People lift our underwater vehicle out by its tether, and this piece takes that pull. A 3 mm cord from the tether is hitched round it, 80 mm above the hull's axis, and pulls aft with up to 250 N. The hitch must not slip off upward.

The piece sits on two parallel 8 mm rods, 62.8 mm above the hull's axis and 32 mm to each side. Datum along the vehicle is the plane where the rods enter the rear shell; the socket rims there are 11 mm across and can take the push. Each rod has an M3 thread 32 mm ahead of that plane, pointing radially out from the hull's axis.

Keep clear of the battery, 119 mm in diameter on the hull's axis, which slides past underneath, and stay below 100 mm above the axis. Salt water and sun. 2,000 a year.

A 250 N pull should not hang on two small screws. The piece has a 39 mm sleeve on each rod, and the sleeves' aft ends butt on the socket rims, so the pull goes into the shell and rods. The M3 screws keep it in place and stop it tipping.

It is moulded in PA6-GF30, which doesn't corrode. Core pins from both ends meet halfway along each sleeve, so the bores stay close to the rods in the middle.

The cord goes round a T-shaped cleat 4.5 mm thick, with a 20 mm neck under a 30 mm head that stops it slipping off. Square edges on the neck would chafe the loaded cord, so all four long edges are rounded to 1.5 mm. The mould parts along the neck's sides, between the rounds, and the flash there is trimmed off. The plate bends most where it meets the flange, 12 mm below the hitch: 250 x 12 / 200 mm³ = 15 MPa. About the rods the moment is 250 x 17.2 = 4,300 N mm, which lifts the sleeves' forward ends. The bores are narrowest halfway along, so the sleeves tip there, and the screws, 12.5 mm further ahead and leaning 27 degrees, hold them down: 4,300 / (2 x 12.5 x cos 27°) = about 190 N each, or 38 MPa in an M3 screw, which it takes easily.

A flange 16 mm deep stiffens the bridge. Its arch, 65 mm in radius, and the sleeves both clear the battery.

CAD program (build123d, mm):

```python
"""Tether anchor. It bears on the rear shell's rod sockets, so the tether's pull goes through the shell into the rods.

x runs aft along the hull's axis from the middle of the hull, and z up; the rods enter the rear shell at x = HOOK_X = 232."""

from math import cos, radians, sin, tan
from build123d import *

DRAFT = 1
CLEAR = {2.2: 2.5, 2.5: 2.9, 2.9: 3.2, 3: 3.4, 4: 4.5}  # clearance holes by screw size
ROD_D = 8
ROD_END = 238
ROD_R = 70.5
ROD_ANGLE = 27
ROD_Y, ROD_Z = ROD_R * sin(radians(ROD_ANGLE)), ROD_R * cos(radians(ROD_ANGLE))
ROD_HOLES = (-200, -150, -100, -50, 50, 100, 150, 200)  # M3 seats for accessories
SADDLE_D = 14
SADDLE_FLAT = 6
ROD_SOCKET = 6
HOOK_X = ROD_END - ROD_SOCKET
HOOK_T = 4.5
HOOK_TOP = 96
HOOK_W = 30
HOOK_BAR = 9
HOOK_NECK = 20
HOOK_ROUND = 1.5  # on the neck's four long edges, which the loaded cord bends round
HOOK_ROOT = 78
HOOK_SLEEVE, HOOK_FLANGE, HOOK_ARCH, HOOK_DRAFT = 39, (3, 16), 65, 0.6


def peg(start, way, d, length, draft=0):
    """A round peg of diameter d at its start; a positive draft widens it."""
    plane = Plane(origin=start, z_dir=way)
    return Solid.make_cone(d / 2, d / 2 + length * tan(radians(draft)), length, plane) if draft else Solid.make_cylinder(d / 2, length, plane)


def anchor_seats():
    """Where the anchor's screws bear; each goes into the last seat of an upper rod."""
    flat = SADDLE_FLAT - (HOOK_X - ROD_HOLES[-1]) * tan(radians(HOOK_DRAFT))
    return [Pos(ROD_HOLES[-1], 0) * Rot(s * ROD_ANGLE, 0, 0) * Pos(0, 0, ROD_R + flat) for s in (1, -1)]


def anchor_bores(way):
    """The half of each sleeve's bore that opens aft (1) or forward (-1)."""
    return [peg((HOOK_X - HOOK_SLEEVE / 2, s * ROD_Y, ROD_Z), (way, 0, 0), ROD_D + 0.2, HOOK_SLEEVE / 2 + 1, HOOK_DRAFT) for s in (1, -1)]


def anchor_body():
    """A T-shaped cleat on a flanged bridge, with a sleeve for each upper rod."""
    back = Plane.YZ.offset(HOOK_X)
    side = [(0, 0), (ROD_Y, ROD_Z), (ROD_Y - 2, ROD_Z + 5), (HOOK_NECK / 2, HOOK_ROOT), (HOOK_NECK / 2, HOOK_TOP - HOOK_BAR), (HOOK_W / 2, HOOK_TOP - HOOK_BAR), (HOOK_W / 2, HOOK_TOP)]
    with BuildPart() as part:
        with BuildSketch(back) as sketch:
            Polygon(side + [(-y, z) for y, z in side[:0:-1]], align=None)
            fillet([v for v in sketch.vertices() if abs(v.X) == HOOK_W / 2], 4)
        extrude(amount=-HOOK_T, taper=DRAFT)
        with BuildSketch(Plane.XY.offset(HOOK_ROOT + 0.1)):
            with Locations((HOOK_X - HOOK_T / 2, 0)):
                Rectangle(HOOK_T + 2, HOOK_NECK + 2)
                RectangleRounded(HOOK_T + 0.02, HOOK_NECK, HOOK_ROUND, mode=Mode.SUBTRACT)  # just clear of the plate's faces
        extrude(amount=HOOK_TOP - HOOK_BAR - HOOK_ROOT - 0.2, mode=Mode.SUBTRACT)
        add(peg(back.origin, (-1, 0, 0), 2 * (HOOK_ARCH + 1), HOOK_T, DRAFT), mode=Mode.SUBTRACT)
        with BuildSketch(back):
            Circle(HOOK_ARCH + HOOK_FLANGE[0])
            Circle(HOOK_ARCH, mode=Mode.SUBTRACT)
            Polygon((0, 0), (2 * ROD_Y, 2 * ROD_Z), (-2 * ROD_Y, 2 * ROD_Z), align=None, mode=Mode.INTERSECT)
        extrude(amount=-HOOK_FLANGE[1], taper=HOOK_DRAFT)
        with BuildSketch(back):
            with PolarLocations(ROD_R, 2, 90 - ROD_ANGLE, 4 * ROD_ANGLE):
                Circle(SADDLE_D / 2)
                with Locations((SADDLE_FLAT, 0)):
                    Rectangle(3, SADDLE_D, align=(Align.MIN, Align.CENTER), mode=Mode.SUBTRACT)
        extrude(amount=-HOOK_SLEEVE, taper=HOOK_DRAFT)
    return part.part


with BuildPart() as part:
    add(anchor_body())
    add(anchor_bores(1) + anchor_bores(-1), mode=Mode.SUBTRACT)
    with Locations(anchor_seats()):
        Hole(CLEAR[3] / 2, SADDLE_FLAT)

result = part.part
```
